- Keeps a hollow-shaft gearbox at its distance from a bearing on the same shaft, and turns with both.
- Shaft: 40 mm, smooth here.
- Datum: the end face of the gearbox's hollow shaft, 40 mm inside and 56 mm outside. The bearing's inner ring, about 52 mm outside, ends 39 mm from it.
- Around it stand a fixed gearbox collar with a 56.2 mm bore and a plate with a 60 mm hole. It must touch neither.
- Axial load up to 500 N, from the gearbox's weight and shocks. No torque passes through it.
- Slid on by hand in the field; damp.
- Two per machine, 20 a year.

Length is the only size that matters: 39 mm, with both ends faced square so that they seat fully on the two rings.

The bore is 40.2 mm, loose enough to slide over the shaft by hand. The outside is 48 mm. That covers most of the bearing ring's face and leaves 4.1 mm to the fixed collar around it. All four edges have 0.5 mm chamfers, so the remaining ring is about 400 mm² and 500 N presses on it with little more than 1 MPa.

Such a load asks nothing of the material. C45 tube turns cleanly and is already nearly the right shape, so the lathe only bores, skims and faces it. Blackening gives light rust protection without building up on the fitted faces.

The part in build123d (millimetres):

```python
"""Gearbox sleeve."""

import math
from typing import NamedTuple
from build123d import *

LEAD = 0.5  # lead-in chamfer


class Tube(NamedTuple):
    w: float
    h: float
    wall: float
    r: float


UCF_RING = (2, 51)
SQUARE = Tube(50, 50, 3, 5)
GEARBOX_X = 333
SHAFT_D = 40
SHAFT_COLLAR = 48
POST_X = 330
PLATE_T = 15
SIDE_PLATE_X = POST_X + SQUARE.w / 2


def outline(points, plane=Plane.XY):
    """A polygon; a third number rounds that corner."""
    with BuildSketch(plane) as sketch:
        with BuildLine():
            Polyline(*[p[:2] for p in points], close=True)
        make_face()
        for x, y, r in [p for p in points if len(p) > 2]:
            fillet(sketch.vertices().sort_by_distance((x, y, 0))[0], r)
    return sketch.sketch


def eased(points):
    """Corners of a turned section; a third number chamfers that corner."""
    out = []
    for k, p in enumerate(points):
        for q in (points[k - 1], points[(k + 1) % len(points)]) if len(p) > 2 else [None]:
            f = p[2] / math.dist(p[:2], q[:2]) if q else 0
            out.append((p[0] + f * (q[0] - p[0]), p[1] + f * (q[1] - p[1])) if q else p)
    return out


def turned(points, plane=Plane.XY, mode=Mode.ADD):
    """Revolves a section of (radius, height) about the plane's normal."""
    revolve(outline(eased(points), Plane(plane.origin, x_dir=plane.x_dir, z_dir=-plane.y_dir)), Axis(plane.origin, plane.z_dir), mode=mode)


SLEEVE_L = SIDE_PLATE_X + PLATE_T + UCF_RING[0] - GEARBOX_X
GEARBOX_SLEEVE = [(SHAFT_D / 2 + 0.1, 0, LEAD), (SHAFT_COLLAR / 2, 0, LEAD), (SHAFT_COLLAR / 2, SLEEVE_L, LEAD), (SHAFT_D / 2 + 0.1, SLEEVE_L, LEAD)]

with BuildPart() as part:
    turned(GEARBOX_SLEEVE)

result = part.part
```
